A tool head's hardened shaft is clamped through this small plug, which an M8 screw with a flat tip presses down with 6.25 kN. Taking the middle of the contact as datum and the screw's axis as upright, the plug slides in a reamed Ø6.8 guide, and bears square on a 30° conical flank of the shaft, 11.3 mm from the shaft's axis. The guide ends 5 above; below, the shaft's Ø26 bore cuts it off aslant, level with the datum at the flank's thick end and 3.9 above it at the thin end. A sprung pin of Ø1.5 reaches in square to the shaft, from the left as one looks toward the flank's thin end, at height 4.8, up to 2 mm from the plug's axis; it must stop the plug from turning or dropping when the shaft is drawn out, yet let it be pushed up 4 mm. One is needed per holder, 25 a year.

A flat plug would touch the cone along a line and mark it, so the face is hollowed to the cone itself. That makes the plug right in one position only, hence a keyway for the pin.

Phosphor bronze spares the hardened shaft. At Ø6.75 the pressure is about 6,250 N / 34 mm² = 180 MPa. The plug is turned and parted off, then hollowed with a ball mill.

It stands 7 mm above the contact, clear of the guide, where the screw meets it. The blank runs 0.6 mm below, so that the hollow wraps the cone right to the plug's edge; 0.44 mm of this skirt is left at the sides.

The keyway is 1.6 wide, with its floor 2.3 mm from the axis, so the pin stays sprung by 0.3 mm. It is open below, which lets the plug rise, and ends at 6.1. There it catches the pin after a drop of about half a millimetre.

CAD program (OpenSCAD, mm):

```openscad
// Clamp saddle. A keyed plug, hollowed to the groove's flank

$fn = 96;

AXIS_Z = 73;  // height of the roll axis, which is the shaft's, in the holder
POST_TOP = 101;
EDGE = 0.5;  // the cutting cone runs on so far past the flank's thick end
BORE_D = 26;  // the holder's bore for the shaft, H7
CLAMP_X = 33;
CLAMP_RECESS = 2.5;
SPIGOT_D = BORE_D - 0.03;
CLAMP_LEAN = 30;
CLAMP_DEPTH = 16.4;
CONTACT_X = CLAMP_X - CLAMP_DEPTH * sin(CLAMP_LEAN);
CONTACT_R = POST_TOP - CLAMP_RECESS - AXIS_Z - CLAMP_DEPTH * cos(CLAMP_LEAN);
GROOVE_D = 18.5;
FLANK_X = CONTACT_X + (CONTACT_R - SPIGOT_D / 2) / tan(CLAMP_LEAN);
FLANK_END = CONTACT_X + (CONTACT_R - GROOVE_D / 2) / tan(CLAMP_LEAN);
SADDLE_BORE = 6.8;  // the bore is reamed, H7
SADDLE_L = 7;
SADDLE_SKIRT = 0.6;
SADDLE_EDGE = 0.2;
SADDLE_D = SADDLE_BORE - 0.05;
KEYWAY_W = 1.6;
KEYWAY_FLOOR = 2.3;
KEYWAY_END = 6.1;

// the origin is the middle of the saddle's face; z runs up the clamp screw
module roll_axis() {
    rotate([0, -CLAMP_LEAN, 0])
        translate([-CONTACT_X, 0, -CONTACT_R])
            children();
}

module plug() {
    rotate_extrude()
        polygon([
            [0, -SADDLE_SKIRT],
            [SADDLE_D / 2, -SADDLE_SKIRT],
            [SADDLE_D / 2, SADDLE_L - SADDLE_EDGE],
            [SADDLE_D / 2 - SADDLE_EDGE, SADDLE_L],
            [0, SADDLE_L]
        ]);
}

module flank() {
    slope = tan(CLAMP_LEAN);
    translate([FLANK_X - EDGE, 0, 0])
        rotate([0, 90, 0])
            cylinder(r1 = SPIGOT_D / 2 + EDGE * slope, r2 = GROOVE_D / 2,
                     h = FLANK_END - FLANK_X + EDGE, $fn = 720);
}

module keyway() {
    translate([0, KEYWAY_FLOOR + SADDLE_D, 0])
        rotate([90, 0, 0])
            linear_extrude(SADDLE_D)
                hull()
                    for (side = [-1, 1])
                        translate([0, side * (KEYWAY_END - KEYWAY_W / 2)])
                            circle(d = KEYWAY_W);
}

difference() {
    plug();
    roll_axis() flank();
    keyway();
}
```
